- A small lever that keeps a fuse holder's joint locked until the fuse link parts, then flies down 90 degrees and throws the link's tail out.
- Datum: its pivot, a 4 mm pin across a slot 23 mm wide, with a roof 8.5 mm above.
- Locks: a tooth from 11 to 16 mm outboard, 24 mm wide, its lower end 5 mm above the datum.
- Driven by a torsion spring round the pin, on an 18 mm long bush. The spring's leg pushes down on the lever 8.5 mm below the datum.
- Held up by the tail: a bare 7 mm strand that comes down 39 mm outboard, turns round the lever's end and runs inboard beneath it. It wants a bend radius of 14 mm and no sharp edges.
- Pull in the tail: 40 N, at most 60.
- Works once a fault, after years in rain. 2,400 a year.

After years of standing still in the wet it has to move at once, so it is stainless, and light enough to fly fast: 1.5 mm sheet, laser-cut and folded into a channel 22 mm wide. That leaves 0.5 mm a side in the slot and 19 mm inside for spring and bush. The 4.3 mm holes run freely on the pin.

Each cheek rises into a hook just outboard of the tooth, with 0.3 mm of play and 3.5 mm of overlap. Turning down draws both hooks clear.

The web's end is slit into two prongs and a 12 mm tongue between them. The tongue curls up to an outside radius of 14 mm, and the tail bears on this smooth saddle instead of a cut edge. With 40 N on a 14 mm lever, the tongue's root sees 40 x 14 / 4.5, about 125 MPa. At 60 N it is 187 MPa, still under the yield of 215. Tumbling rounds the edges.

The model, in CadQuery:

```python
"""Flipper."""

from math import cos, radians, sin
import cadquery as cq

BODY_FRONT = 11
ROOF_Z = 8.5
TOOTH_T = 5
TOOTH_Z = 5
CATCH_H = 3.5
CATCH_PLAY = 0.3
CATCH_X, CATCH_Z = BODY_FRONT + TOOTH_T + CATCH_PLAY, TOOTH_Z - 0.5
TAIL_D = 7
TAIL_BEND = 2 * TAIL_D
FLIPPER_T = 1.5
FLIPPER_R = 2
FLIPPER_W = 22
FLIPPER_L = 33
FLIPPER_Z = -10
FLIPPER_PIN = 4
FLIPPER_HOLE = FLIPPER_PIN + 0.3
SADDLE_W, SADDLE_WRAP, SADDLE_LEG, SADDLE_SLIT = 12, 80, 2, 1.5  # the tail bears on a curved tongue between the flipper's prongs
SADDLE_X, SADDLE_Z = FLIPPER_L - TAIL_BEND, FLIPPER_Z + TAIL_BEND
SIDES = -1, 1

FLIPPER_SIDE = [(0, FLIPPER_Z), (FLIPPER_L, FLIPPER_Z), (FLIPPER_L, -4), (23, -2), (CATCH_X + 3, TOOTH_Z + CATCH_H),
                (CATCH_X, TOOTH_Z + CATCH_H), (CATCH_X, CATCH_Z), (8, CATCH_Z), (2.5, 6), (-2.5, 6), (-6, 2.5), (-6, -2.5), (0, -5.5)]


def trough(width, bottom, radius):
    """Block along X up to the roof, with its two bottom edges rounded."""
    return (
        cq.Workplane("XY", origin=(0, 0, bottom))
        .box(2 * FLIPPER_L, width, ROOF_Z - bottom, centered=(True, True, False))
        .edges("|X and <Z")
        .fillet(radius)
    )


def saddle_point(radius, angle):
    """Point on the saddle's bend, at an angle from its lowest point."""
    return SADDLE_X + radius * sin(radians(angle)), SADDLE_Z - radius * cos(radians(angle))


def saddle_gap():
    """What is open between the flipper's prongs, with a round-ended relief on each side of the tongue."""
    slot_x = SADDLE_X - SADDLE_SLIT + FLIPPER_L / 2
    return (
        cq.Workplane("XY")
        .center(SADDLE_X + FLIPPER_L / 2, 0)
        .rect(FLIPPER_L, SADDLE_W + SADDLE_SLIT)
        .extrude(FLIPPER_Z)
        .union(
            cq.Workplane("XY")
            .pushPoints([(slot_x, s * (SADDLE_W + SADDLE_SLIT) / 2) for s in SIDES])
            .slot2D(FLIPPER_L, SADDLE_SLIT)
            .extrude(FLIPPER_Z)
        )
    )


channel = trough(FLIPPER_W, FLIPPER_Z, FLIPPER_R + FLIPPER_T).cut(
    trough(FLIPPER_W - 2 * FLIPPER_T, FLIPPER_Z + FLIPPER_T, FLIPPER_R)
)

side = (
    cq.Workplane("XZ")
    .polyline(FLIPPER_SIDE)
    .close()
    .moveTo(0, 0)
    .circle(FLIPPER_HOLE / 2)
    .extrude(FLIPPER_W, both=True)
)

saddle = (
    cq.Workplane("XZ")
    .moveTo(0, FLIPPER_Z)
    .lineTo(SADDLE_X, FLIPPER_Z)
    .threePointArc(saddle_point(TAIL_BEND, SADDLE_WRAP / 2), saddle_point(TAIL_BEND, SADDLE_WRAP))
    .polarLine(SADDLE_LEG, SADDLE_WRAP)
    .polarLine(FLIPPER_T, SADDLE_WRAP + 90)
    .polarLine(SADDLE_LEG, SADDLE_WRAP + 180)
    .threePointArc(saddle_point(TAIL_BEND - FLIPPER_T, SADDLE_WRAP / 2), (SADDLE_X, FLIPPER_Z + FLIPPER_T))
    .lineTo(0, FLIPPER_Z + FLIPPER_T)
    .close()
    .extrude(SADDLE_W / 2, both=True)
)

result = channel.intersect(side).cut(saddle_gap()).union(saddle)
```
